In a vacuum interrupter, this stem carries current and force to the moving contact. Positions run from the contact's back face toward the drive, in mm, with the contacts open.

- Contact: socket 12.1 across, 2.1 deep. Its slots come within 10 of the axis; nothing wider than 22 may touch its back.
- Bellows shield: bore 22.1, seated at 4. The bellows behind it, 29 inside, must never be twisted.
- Plastic guide: from 36 to 63, bore 22.2 with a flat 10.1 from the axis.
- Braid clamp: bore 22, from 76 to the stem's end at 100.
- An M12 stud enters that end by 17 and pulls with 1,700 N; closed, a spring presses there with 2,270 N.
- Stroke 9 toward the contact, and up to 1.5 past open.
- 630 A; 20 kA for 4 s.
- Joined in a vacuum furnace; 10,000 operations.
- 9,000 a year.

The inner end lies in high vacuum and goes through a brazing furnace, so the stem is turned from oxygen-free copper, which gives off little gas. At 22 mm across it has 380 mm², or 1.7 A/mm² at 630 A.

A spigot of 12 x 2 mm centres the contact. The shield seats on a collar 28 mm across and 1.5 mm thick. It stands 2.5 mm off the contact, because touching it would bridge the slots.

A flat, 10 mm from the axis, runs in the guide and keeps the stem from twisting the bellows. It starts 3 mm before the guide, so that its shoulder still clears by 1.5 mm when the stem runs past open. All of it lies outside the vacuum joint.

The furnace leaves the copper soft. The M12 thread is therefore 19 mm deep, and over 17 mm of stud the pull makes only 1,700/(π x 12 x 17/2) = 5 MPa of shear.

CAD program (OpenSCAD, mm):

```openscad
// Moving stem. The flat runs in the guide, so that the bellows is never twisted.
// The shield's collar stands clear of the contact's petals.
// z runs toward the drive; the contact's back face, from which the brief counts, lies at z = MOVING_S = 65.

$fn = 96;
eps = 0.01;

TAP_DRILL = 10.2;  // for M12
MOUTH = 0.3;  // a hole's lead-in
STEM_TAP = [12, 19, 25];  // thread, depth, drilled
BOTTLE_X = -103;
GAP = 9;
STEM_D = 22;
STEM_HEAD = 4;
STEM_COLLAR = [28, 1.5];  // diameter, thickness
CONTACT_T = 8;
SPIGOT_D = 12;
SPIGOT = 2;
CERAMIC_LONG = 48;
CUP_DEEP = 12;
SHIELD_RING_T = 1;
RING_S = STEM_HEAD + CUP_DEEP + CERAMIC_LONG;
BOTTLE_LONG = RING_S + SHIELD_RING_T + CERAMIC_LONG + CUP_DEEP;
CONTACT_S = 48;
MOVING_S = CONTACT_S + GAP + CONTACT_T;
GUIDE_LONG = 24;
STEM_FLAT = 10;
STEM_OVERRUN = 3;  // from the flat's shoulder to the guide: room for the stem to run past open
STEM_FLAT_S = BOTTLE_LONG - GUIDE_LONG - STEM_OVERRUN;
CLAMP_LONG = 24;
MOVING_CLAMP_X = 50;
STEM_END_X = MOVING_CLAMP_X + CLAMP_LONG / 2;

edge = 0.5;  // chamfer at the stem's ends
end = STEM_END_X - BOTTLE_X;

// A blind thread down from the origin, with its lead-in and the drill's point.
module tapped(thread, depth, drilled) {
    core = TAP_DRILL / 2;
    rotate([180, 0, 0])
        rotate_extrude()
            polygon([
                [0, -eps],
                [thread / 2 + MOUTH, -eps],
                [thread / 2 + MOUTH, 0],
                [thread / 2, MOUTH],
                [thread / 2, depth],
                [core, depth],
                [core, drilled],
                [0, drilled + 0.36 * core]
            ]);
}

// The chamfered shaft with its spigot and collar.
module shaft() {
    start = MOVING_S - SPIGOT;
    collar_s = MOVING_S + STEM_HEAD - STEM_COLLAR[1];
    rotate_extrude()
        polygon([
            [0, start],
            [SPIGOT_D / 2 - edge, start],
            [SPIGOT_D / 2, start + edge],
            [SPIGOT_D / 2, MOVING_S],
            [STEM_D / 2, MOVING_S],
            [STEM_D / 2, collar_s],
            [STEM_COLLAR[0] / 2, collar_s],
            [STEM_COLLAR[0] / 2, MOVING_S + STEM_HEAD],
            [STEM_D / 2, MOVING_S + STEM_HEAD],
            [STEM_D / 2, end - edge],
            [STEM_D / 2 - edge, end],
            [0, end]
        ]);
}

difference() {
    shaft();
    translate([-STEM_D, STEM_FLAT, STEM_FLAT_S])
        cube([2 * STEM_D, STEM_D - STEM_FLAT, end - STEM_FLAT_S + eps]);
    translate([0, 0, end])
        tapped(STEM_TAP[0], STEM_TAP[1], STEM_TAP[2]);
}
```
